This part anchors a solar module clamp inside an aluminium roof rail. We need 500,000 a year.

Take the bolt axis and the lips' lowest edge as datums. The slot reaches 14.2 mm each side of the axis and the channel walls 17.5 mm. The lip undersides slope down toward the slot at 30°, with edges rounded to 0.8 mm. The rail top is 6 mm up and the channel floor 7 mm down. The part enters from the open rail end, slides by hand and must not turn with the bolt.

The bolt is 5/16-18 UNC and pulls 12.8 kN toward the slot. It may sit 25 mm from the rail's end. A bonding bar 2.3 mm thick, parallel to the rail and 9.3 mm off the axis, must seat on the part. Fault current passes through it to the rail. It lives outdoors, in rain. Keep it under 35 g.

Everything the rail and bar touch runs parallel to the rail, so one extruded profile in 6061-T6 gives it all. It is sawn to 41.3 mm, then drilled, tapped and tumbled. It stays bare because an anodic film would block the fault current.

A 28 mm land fills the slot with 0.4 mm of play and stops rotation. The flanges widen the part to 34 mm. Their tops rise outward at 30°, so the bolt's pull draws the lips inward. The 0.6 mm root radius clears the rounded lip edges.

The groove tapers from 2.4 to 2 mm, so the bar wedges against bare walls.

Height is 8.9 mm, less a 0.8 mm relief that keeps the hole's exit burr off the feet. That leaves 8.1 mm of thread, 5.7 turns, without a countersink. Bending through the hole reaches about 243 MPa with the lips on the ridges, against 240 MPa yield. The rim therefore yields slightly at first tightening, which a torque test must clear. Mass is 28 g.

CAD program (CadQuery, mm):

```python
"""Channel nut.

The bolt axis is X = Y = 0 and the rail runs along Y. Z = 0 is the underside of the feet,
about 4.1 mm below the lips' lowest edge once the bolt is tight; Z points up to the slot.
"""

from math import radians, tan
import cadquery as cq

LENGTH = 41.3  # 1 5/8 in
WIDTH = 34
HEIGHT = 8.9
LAND_WIDTH = 28
FLANGE_ROOT = 3.4  # foot of the slope; the root radius makes the flange 3.8 thick at its thinnest
FLANGE_SLOPE = 30  # the rail's lips bear on it and are drawn inward, so they cannot spread
EDGE_R = 0.6
FLANGE_R = 0.6  # ridge and root
GROOVE_MOUTH = 2.4
GROOVE_FLOOR = 2
GROOVE_DEPTH = 1.7
GROOVE_X = -9.3
GROOVE_R = 0.4
RELIEF_WIDTH = 13  # across its floor
RELIEF_DEPTH = 0.8  # leaves one diameter of thread
RELIEF_SLOPE = 45
RELIEF_R = 1
THREAD_D = 7.94

ridge = FLANGE_ROOT + (WIDTH - LAND_WIDTH) / 2 * tan(radians(FLANGE_SLOPE))
foot = RELIEF_WIDTH / 2 + RELIEF_DEPTH / tan(radians(RELIEF_SLOPE))
right = [
    (RELIEF_WIDTH / 2, RELIEF_DEPTH),
    (foot, 0),
    (WIDTH / 2, 0),
    (WIDTH / 2, ridge),
    (LAND_WIDTH / 2, FLANGE_ROOT),
    (LAND_WIDTH / 2, HEIGHT),
]
groove = [
    (GROOVE_X + GROOVE_MOUTH / 2, HEIGHT),
    (GROOVE_X + GROOVE_FLOOR / 2, HEIGHT - GROOVE_DEPTH),
    (GROOVE_X - GROOVE_FLOOR / 2, HEIGHT - GROOVE_DEPTH),
    (GROOVE_X - GROOVE_MOUTH / 2, HEIGHT),
]
left = [(-x, z) for x, z in reversed(right)]

nut = (
    cq.Workplane("XZ")
    .polyline(right + groove + left)
    .close()
    .extrude(LENGTH / 2, both=True)
)

# Outer corners of the base and the land
nut = (
    nut.edges("|Y")
    .edges("<Z or >Z")
    .filter(lambda e: abs(e.Center().x) > LAND_WIDTH / 2 - 0.1)
    .fillet(EDGE_R)
)

# Ridge and root of both flanges
nut = (
    nut.edges("|Y")
    .edges(cq.selectors.BoxSelector((-WIDTH, -1, FLANGE_ROOT - 0.1), (WIDTH, 1, ridge + 0.1)))
    .fillet(FLANGE_R)
)

# Groove
nut = (
    nut.edges("|Y")
    .edges(
        cq.selectors.BoxSelector(
            (GROOVE_X - GROOVE_MOUTH, -1, HEIGHT - GROOVE_DEPTH - 0.1),
            (GROOVE_X + GROOVE_MOUTH, 1, HEIGHT + 0.1),
        )
    )
    .fillet(GROOVE_R)
)

# Relief
nut = (
    nut.edges("|Y")
    .edges(cq.selectors.BoxSelector((-foot - 0.1, -1, -0.1), (foot + 0.1, 1, RELIEF_DEPTH + 0.1)))
    .fillet(RELIEF_R)
)

# Tapped right through, with no countersink, so that every turn bears
nut = nut.cut(cq.Workplane("XY").circle(THREAD_D / 2).extrude(HEIGHT))

result = nut
```
